The motor and signal cables of a welding robot enter through one removable panel at the back of its iron base. Please design that panel; we need 300 a year.

Measure heights from the floor face and sideways from the base's centre line, plus to the left seen from outside. The base has an opening 94 wide from 38 to 146 high, and M4 threads at ±54, at heights 33, 91 and 149.

The panel carries:
- power socket at −23/121: body Ø42, flange 50.8 square, M3 screws on a 39.7 square
- signal socket at +26/121: body Ø30, flange 36.5 square, M3 on a 27 square
- battery holder at −22/49: body Ø20, M3 screws 16 to each side
- M12 grease coupling at +26/49
- inside, a circuit board on four press-in standoffs, Ø4.2, at ±35 and heights 66 and 92
- an M4 earth screw at 0/79.

Fitters pull plugs by hand, about 100 N. The socket shells must be earthed through the panel. Expect welding dust.

The panel closes an opening and holds fittings in fixed places, so a flat plate is enough: 120 × 130 mm, laser-cut from 3 mm S235. The thickness comes from the threads. An M3 gets six turns in 3 mm and an M4 just over four, so sockets, battery holder and earth screw need no loose nuts inside the base. A 100 N pull is little for this plate, held by six screws.

The socket holes are 1 mm larger than the bodies, Ø43 and Ø31, because the flange screws do the locating. The battery holder and the M12 coupling get 0.5 mm. The standoff holes are Ø4.2, to size, for pressing in.

The six fixing holes are Ø4.5 with 3.75 mm of metal to the side edges. The corners have a 5 mm radius. I zinc-plate the plate instead of painting it, so that socket shells and earth screw touch conducting metal.

CAD program (CadQuery, mm):

```python
"""Connector plate."""

import cadquery as cq

CLEARANCE = {3: 3.4, 4: 4.5, 5: 5.5, 6: 6.6, 8: 9, 10: 11, 16: 18}


def corners(u, v):
    return [(-u, -v), (u, -v), (u, v), (-u, v)]


def around(x, z, points):
    return [(x + u, z + v) for u, v in points]


BOX_HALF = 60
BOX_BACK = 180
PANEL_THICK = 3
PANEL_Z = (26, 156)
PANEL_TAPS = [(x, z) for x in (-54, 54) for z in (33, 91, 149)]
DRAIN_HOLE = (26, 49)

# Flange sockets on the connector plate
POWER_SOCKET, POWER_D, POWER_PITCH = (-23, 121), 42, 39.7
SIGNAL_SOCKET, SIGNAL_D, SIGNAL_PITCH = (26, 121), 30, 27
SOCKET_TAPS = [
    *around(*POWER_SOCKET, corners(POWER_PITCH / 2, POWER_PITCH / 2)),
    *around(*SIGNAL_SOCKET, corners(SIGNAL_PITCH / 2, SIGNAL_PITCH / 2)),
]
BOARD_Z = 79
BOARD_HOLES = corners(35, 13)
STANDOFF_HOLES = around(0, BOARD_Z, BOARD_HOLES)
HOLDER_D = 20
BATTERY_HOLE = (-22, 49)
BATTERY_TAPS = around(*BATTERY_HOLE, [(-16, 0), (16, 0)])
EARTH_TAP = (0, 79)  # for the bonding lead of the welding cell, not of the battery

result = (
    cq.Workplane("XZ", origin=(0, BOX_BACK, 0))
    .moveTo(0, sum(PANEL_Z) / 2)
    .rect(2 * BOX_HALF, PANEL_Z[1] - PANEL_Z[0])
    .extrude(-PANEL_THICK)
    .edges("|Y")
    .fillet(5)
    .pushPoints(PANEL_TAPS)
    .hole(CLEARANCE[4])
    .pushPoints([POWER_SOCKET])
    .hole(POWER_D + 1)
    .pushPoints([SIGNAL_SOCKET])
    .hole(SIGNAL_D + 1)
    .pushPoints([BATTERY_HOLE])
    .hole(HOLDER_D + 0.5)
    .pushPoints([DRAIN_HOLE])
    .hole(12.5)
    .pushPoints(SOCKET_TAPS + BATTERY_TAPS)
    .hole(3)
    .pushPoints(STANDOFF_HOLES)
    .hole(4.2)
    .pushPoints([EARTH_TAP])
    .hole(4)
)
```
